- Roof of a linear actuator with 500 mm stroke; it covers the belt and guides. Heights are from the actuator's underside, widths from its centreline.
- Rests at each end on a ledge: top at 80 mm, 32 mm to either side, 14 mm long, with M4 threads at ±25 mm, 7.5 mm from the end plate. The end plates are 754 mm apart.
- A carriage runs below, and its arms rise at ±56.5 mm, so nothing can support the roof between its ends.
- On the carriage: deck at 56 mm, belt clamps up to 65 mm within ±20 mm, and two acetal skids with their tops at 61.5 mm, from 36 to 48 mm out.
- The customer's load passes over at 92 mm.
- People lean on it with up to 150 N.
- Workshop dust. 400 a year, and other lengths of the same section will follow.

The section is constant and other lengths will follow, so I extrude it in 6063-T6, saw it to 753 mm and add four countersunk holes.

It is an arch 109 mm wide with 2 mm walls and its crown at 85 mm. That leaves 2 mm to each arm and 7 mm to the load. Thicker pads over the ledges take the countersinks.

The span decides the rest. Two ribs run down at ±42 mm, and with them the section has about 20,000 mm⁴. 150 N in the middle then gives 150 x 739³ / (48 x 69,000 x 20,000) = 0.9 mm. The ribs end in 6 mm wide feet 1.5 mm above the skids, while the hems are 4 mm above the deck. If the roof is pushed further, the feet meet acetal before any hem scrapes the carriage.

Leaning on one edge also twists this open section. That case needs a test with the carriage running.

The part in build123d (millimetres):

```python
"""Short cover."""

import math
from functools import cache
from build123d import *

CLEAR = {3: 3.4, 4: 4.5, 5: 5.5, 6: 6.6}
CONE = {3: 6.8, 4: 9.1}  # countersinks for ISO 10642


def pair(y, x=0):
    return [(x, -y), (x, y)]


def rect(x0, x1, y0, y1, r=0):
    return [(x0, y0, r), (x1, y0, r), (x1, y1, r), (x0, y1, r)]


def both_sides(half):
    """An outline from its half on the side of +u."""
    return [*half, *[(-u, *rest) for u, *rest in reversed(half) if u]]


SHORT_STROKE = 500
DEAD_LENGTH = 278
PLATE_T = 12
COVER_HALF, COVER_EAVE, COVER_APEX, COVER_R, COVER_HEM, COVER_T, COVER_PLAY = 54.5, 79.6, 89.5, 275, 60, 2, 0.5
COVER_LINE, LINE_W, LINE_DEEP = 21, 2, 0.4
COVER_SCREW_Y, COVER_SCREW_X, COVER_SCREW_Z, PAD_W = 25, 7.5, 83.4, 12
RIB_Y, RIB_Z, RIB_FOOT = 42, 63, 6  # two ribs stiffen the cover, and their feet meet the carriage's skids if it is pushed down 1.5 mm
LEDGE_TOP = 80


def corners(points):
    """For each corner (u, v, radius): where its rounding starts, its middle and its end, and the radius, negative for a right turn."""
    out = []
    for i, p in enumerate(points):
        here, r = Vector(p[:2]), p[2] if len(p) > 2 else 0
        back, on = ((Vector(points[(i + k) % len(points)][:2]) - here).normalized() for k in (-1, 1))
        half = math.radians(back.get_angle(on)) / 2
        reach = r / math.tan(half)
        middle = here + (back + on).normalized() * (r / math.sin(half) - r) if r else here
        out.append((here + back * reach, middle, here + on * reach, math.copysign(r, on.cross(back).Z)))
    return out


def outline(points):
    """The face inside a polygon with rounded corners."""
    edges, turns = [], corners(points)
    for (start, middle, end, r), after in zip(turns, turns[1:] + turns[:1]):
        if r:
            edges.append(Edge.make_three_point_arc(start, middle, end))
        if (after[0] - end).length > 1e-5:
            edges.append(Edge.make_line(end, after[0]))
    face = Face(Wire(edges))
    return face if face.normal_at().Z > 0 else -face


def turned(points):
    """The solid of a half section (radius, z) about Z."""
    return Solid.revolve(Plane.XZ * outline(points), 360, Axis.Z)


def coned(size, deep, above=0.0):
    """A countersunk clearance hole; the cone runs on above the head where the face is curved."""
    r, c = CONE[size] / 2, CLEAR[size] / 2
    add(turned([(0, above), (r + above, above), (c, c - r), (c, -deep), (0, -deep)]), mode=Mode.SUBTRACT)


def facing(way, at):
    """The plane at that coordinate which looks along way. Its u and v are (y, z) across x, (x, z) across y and (x, y) across z; u is reversed on -x and +y, v on -z."""
    normal = Vector({"X": (1, 0, 0), "Y": (0, 1, 0), "Z": (0, 0, 1)}[way[1]])
    u = {"+X": (0, 1, 0), "-X": (0, -1, 0), "+Y": (-1, 0, 0)}.get(way, (1, 0, 0))
    return Plane(origin=normal * at, x_dir=u, z_dir=normal * int(way[0] + "1"))


def base_length(stroke):
    return stroke + DEAD_LENGTH - 2 * PLATE_T


def roof(y):
    """Height of the straight lines that the cover's arch is tangent to."""
    return COVER_APEX - (COVER_APEX - COVER_EAVE) * abs(y) / COVER_HALF


def cover_section():
    inner = COVER_HALF - COVER_T
    with BuildSketch() as section:
        add(outline(both_sides([(COVER_HALF, COVER_HEM, 0.8), (COVER_HALF, COVER_EAVE, 3), (0, COVER_APEX, COVER_R)])))
        crown = section.sketch.bounding_box().max.Y
        room = outline(both_sides([(inner, COVER_HEM - 1), (inner, roof(inner) - COVER_T, 1), (0, COVER_APEX - COVER_T, COVER_R - COVER_T)]))
        for side in (-1, 1):  # screw pads and ribs
            room -= outline(rect(side * COVER_SCREW_Y - PAD_W / 2, side * COVER_SCREW_Y + PAD_W / 2, LEDGE_TOP, COVER_APEX, 0.5))
            room -= outline(rect(side * RIB_Y - COVER_T / 2, side * RIB_Y + COVER_T / 2, RIB_Z + COVER_T / 2, COVER_APEX))
            room -= outline(rect(side * RIB_Y - RIB_FOOT / 2, side * RIB_Y + RIB_FOOT / 2, RIB_Z, RIB_Z + COVER_T, 0.8))
        add(room, mode=Mode.SUBTRACT)
        r = (LINE_W ** 2 / 4 + LINE_DEEP ** 2) / (2 * LINE_DEEP)
        with Locations(*[(y, crown - y * y / (2 * COVER_R) + r - LINE_DEEP) for y in (-COVER_LINE, 0, COVER_LINE)]):
            Circle(r, mode=Mode.SUBTRACT)  # three fine lines along the top
    return section.sketch


def cover_holes(stroke):
    return [p for x in (COVER_SCREW_X, base_length(stroke) - COVER_SCREW_X) for p in pair(COVER_SCREW_Y, x)]


def cover(stroke):
    with BuildPart() as part:
        extrude(facing("+X", COVER_PLAY) * cover_section(), amount=base_length(stroke) - 2 * COVER_PLAY, dir=(1, 0, 0))
        with Locations(facing("+Z", COVER_SCREW_Z)), Locations(*cover_holes(stroke)):
            coned(4, COVER_SCREW_Z - LEDGE_TOP + 1, above=2)
    return part.part


@cache
def make_short_cover():
    return cover(SHORT_STROKE)


result = make_short_cover()
```
